A hollow chimney stands in the boiler of a diffusion pump and feeds oil vapour to an ejector and a ring jet. Heights are from the pump's base.

- Boiler: 70.1 mm bore. The chimney stands at 25 mm, round a 65.5 mm hearth.
- Oil: level 43 mm inside; returning oil stands about 35 mm higher outside the foot (estimate).
- A fixed 8 mm tube at −28.5°, height 29.5 mm, reaches in to radius 33 mm. It must set the chimney's angle; a wrong angle must show.
- Ejector: needs a 10 mm hole at −90°, height 131 mm, in a 48 mm cylinder.
- Upper stage: sits on a 45° cone, 44 mm across at 206 mm. Its 51.4 mm bore surrounds the jet's throat at 190 mm: 265 mm², fed by at least twice that.
- A central 30 mm tube needs guiding at 210 mm.
- A 59 × 12 mm bar pushes up inside at 95 mm with 35 N.
- Lifts out through a 70 mm bore.
- 250 °C, vacuum; 400 a year.

The chimney is a stepped round shell, so I spin it from 1.5 mm soft aluminium, then machine the ends and drill the holes. Inside corners are at least 3 mm, two sheet thicknesses.

The foot is 69 mm across. It passes the 70 mm bore and leaves a 0.55 mm gap to the boiler wall, where the returning oil stands. That oil reaches about 43 + 35 = 78 mm, so the shoulder is put at 96.5 mm, above it. Oil re-enters through five 5 mm holes centred at 29 mm, well under the inside level. The shoulder's flat underside takes the bar.

Above it the 48 mm body forms the inner side of the jet's throat: π(25.7² − 24²) = 265 mm². Twelve 8 mm ports above give 603 mm², so the throat sets the flow.

One notch, 8.5 mm wide and 9 mm high, straddles the fixed tube with 0.25 mm a side. At any other angle the rim rests on the tube and the chimney stands 8.5 mm high.

The 30.3 mm top opening guides the central tube.

The part in OpenSCAD (millimetres):

```openscad
// Lower stage. Oil stands 35 mm above its level in the gap round the foot, and so holds the boiler's 3 mbar; it returns through the feed holes.
// The rim's only notch straddles the boiler's fixed 8 mm tube, so the stage seats only with its ejector at -90 degrees.

$fn = 96;
eps = 0.01;

INLET_BORE = 70;
LIFT_OUT_D = INLET_BORE - 1;
BULGE_R = 63.5;
GUTTER_Z = 25;
ARM_Z = 131;
JET_T = 1.5;
JET_HOLLOW = 3;
JET_ROUND = 4.5;
BELL_D = LIFT_OUT_D;
BELL_TOP = 96.5;
LOWER_D = 48;
LOWER_NECK_D = 44;
LOWER_STEP = [1, 4.5];
FEED_D = 5;
FEED_Z = 29;
FEED_HOLES = 5;
KEY_W = 8.5;
KEY_H = 9;
CONE_SEAT_Z = 206;
CONE_SEAT_H = 4.5;  // the 45 degree seat between the stages
JET2_Z = 190;
JET2_PORTS = 12;
JET2_PORT_D = 8;
JET2_PORT_Z = JET2_Z + 9.5;
LOWER_TOP = CONE_SEAT_Z + CONE_SEAT_H;
INNER_D = 30;
INNER_PLAY = 0.3;
EJECTOR_SEAT = 10;
FILL_BEARING = -28.5;
RUN_OUT = 20;  // carries the profile past its open ends, where it is cut square
CUT_R = LOWER_NECK_D / 2 - 2 * JET_T;  // side holes start here, inside the wall and clear of each other
SMALL_FN = 32;  // facets of the bends and side holes

// The solid within the outer face, its corners rounded.
module outside() {
    offset(r = -JET_HOLLOW, $fn = SMALL_FN) offset(delta = JET_HOLLOW)
        offset(r = JET_ROUND, $fn = SMALL_FN) offset(delta = -JET_ROUND)
            polygon([
                [-RUN_OUT, LOWER_TOP],
                [LOWER_NECK_D / 2 - CONE_SEAT_H, LOWER_TOP],
                [LOWER_NECK_D / 2, CONE_SEAT_Z],
                [LOWER_NECK_D / 2, JET2_Z + LOWER_STEP[1]],
                [LOWER_D / 2, JET2_Z + LOWER_STEP[0]],
                [LOWER_D / 2, BELL_TOP],
                [BELL_D / 2, BELL_TOP],
                [BELL_D / 2, GUTTER_Z - RUN_OUT],
                [-RUN_OUT, GUTTER_Z - RUN_OUT]
            ]);
}

// A shell of sheet, from its outer face.
module spun(thickness) {
    rotate_extrude()
        intersection() {
            difference() {
                outside();
                offset(delta = -thickness) outside();
            }
            translate([(INNER_D + INNER_PLAY) / 2, GUTTER_Z])
                square([BELL_D, LOWER_TOP]);
        }
}

// Cutters that run outward from the Z axis.
module side_holes(d, z, bearings) {
    for (b = bearings)
        translate([0, 0, z])
            rotate([0, 90, b])
                translate([0, 0, CUT_R])
                    cylinder(d = d, h = BULGE_R - CUT_R, $fn = SMALL_FN);
}

function evenly(count) = [for (k = [0 : count - 1]) (k + 0.5) * 360 / count];

FEED_BEARINGS = [for (k = [0 : FEED_HOLES - 1]) FILL_BEARING + 360 * (k + 1) / (FEED_HOLES + 1)];

difference() {
    spun(JET_T);
    union() {
        side_holes(JET2_PORT_D, JET2_PORT_Z, evenly(JET2_PORTS));
        side_holes(EJECTOR_SEAT, ARM_Z, [-90]);
        side_holes(FEED_D, FEED_Z, FEED_BEARINGS);
        rotate([0, 0, FILL_BEARING])
            translate([BELL_D / 2 - 2 * JET_T, -KEY_W / 2, GUTTER_Z - eps])
                cube([4 * JET_T, KEY_W, KEY_H + eps]);
    }
}
```
